- Holds a robot's 60 mm round boom on its cradle. The same part also fixes the camera head on top of the boom and the gripper beneath its nose.
- Datum: the boom's axis.
- Seat: each neighbour has a flat face 48 mm from the axis, with two M8 threads on the centre line, 32 mm apart along the boom.
- Opposite half: a cap with 11 mm holes 50 mm to each side of the axis. Its joint face stands 1 mm beyond the axis.
- Load: up to 7 kN toward or away from the seat.
- The boom must come off without disturbing the seat.
- Up to 70 mm of length along the boom is free.
- 160 a year, outdoors.

One shape serves all three places, so I mill it from 6061 in a single batch. It is 60 mm long, with a half bore of 60 mm. Its joint face lies 1 mm short of the axis, which leaves 2 mm between the halves to pull up on the tube.

The M8 seat screws go in from the bore. Their 14 mm counterbores stop 40 mm from the axis, so the 8 mm heads end 2 mm below the tube, and 8 mm of metal stays under them. Each carries 3.5 kN, or 96 MPa in its thread. With the boom lifted out, the saddle stays bolted down.

The ears are 15 mm thick and tapped M10, for a screw or a stud. Each takes 3.5 kN about 13 mm from its root. That bends the 60 × 15 mm section with 45 Nm, or 20 MPa. Below the ears the body narrows to 48 mm at the seat, to save weight.

The part in FreeCAD (millimetres):

```python
"""Clamp saddle. Grips the 60 mm boom, which lies along x; the halves stand 2 apart when tight."""

import FreeCAD as App
import Part
from FreeCAD import Vector

SIDES = {-1: "left", 1: "right"}
AFT = Vector(1, 0, 0)
CLEAR = {4: 4.5, 5: 5.5, 6: 6.6, 8: 9, 10: 11, 12: 12.2, 16: 16.3}
CLAMP_L = 60
CLAMP_BASE = 48
CLAMP_BOLT_Y = 50
SADDLE_EAR = 16
SADDLE_SCREWS = (-16, 16)
SADDLE_SEAT = 40
TUBE_D = 60


def mirrored(corners):
    """The corners (y, z), and then their mirror image with y reversed."""
    return [*corners, *[(-y, z) for y, z in reversed(corners)]]


def long_edges(shape, y, z):
    """The edges along x at height z, y to either side of the middle."""
    return [
        e for e in shape.Edges
        if (Vector(e.CenterOfMass.x, abs(e.CenterOfMass.y), e.CenterOfMass.z) - Vector(0, y, z)).Length < 1e-3
    ]


def drill(shape, places, d, depth):
    """Flat holes, down from each place (x, y) at z = 0."""
    for x, y in places:
        shape = shape.cut(Part.makeCylinder(d / 2, depth, Vector(x, y, -depth)))
    return shape


ear = CLAMP_BOLT_Y + 11
corners = mirrored([(ear, -1), (ear, -SADDLE_EAR), (37, -SADDLE_EAR), (24, -CLAMP_BASE)])
points = [Vector(-CLAMP_L / 2, y, z) for y, z in corners]
saddle = Part.Face(Part.makePolygon(points + points[:1])).extrude(AFT * CLAMP_L)
saddle = saddle.makeFillet(7.5, long_edges(saddle, 37, -SADDLE_EAR))
saddle = saddle.makeFillet(2, long_edges(saddle, ear, -SADDLE_EAR) + long_edges(saddle, 24, -CLAMP_BASE))

saddle = saddle.cut(Part.makeCylinder(TUBE_D / 2, CLAMP_L + 2, Vector(-CLAMP_L / 2 - 1, 0, 0), AFT))
saddle = drill(saddle, [(0, s * CLAMP_BOLT_Y) for s in SIDES], 10, SADDLE_EAR)
saddle = drill(saddle, [(x, 0) for x in SADDLE_SCREWS], CLEAR[8], CLAMP_BASE)
saddle = drill(saddle, [(x, 0) for x in SADDLE_SCREWS], 14, SADDLE_SEAT)

result = saddle.removeSplitter()
Part.show(result)
```
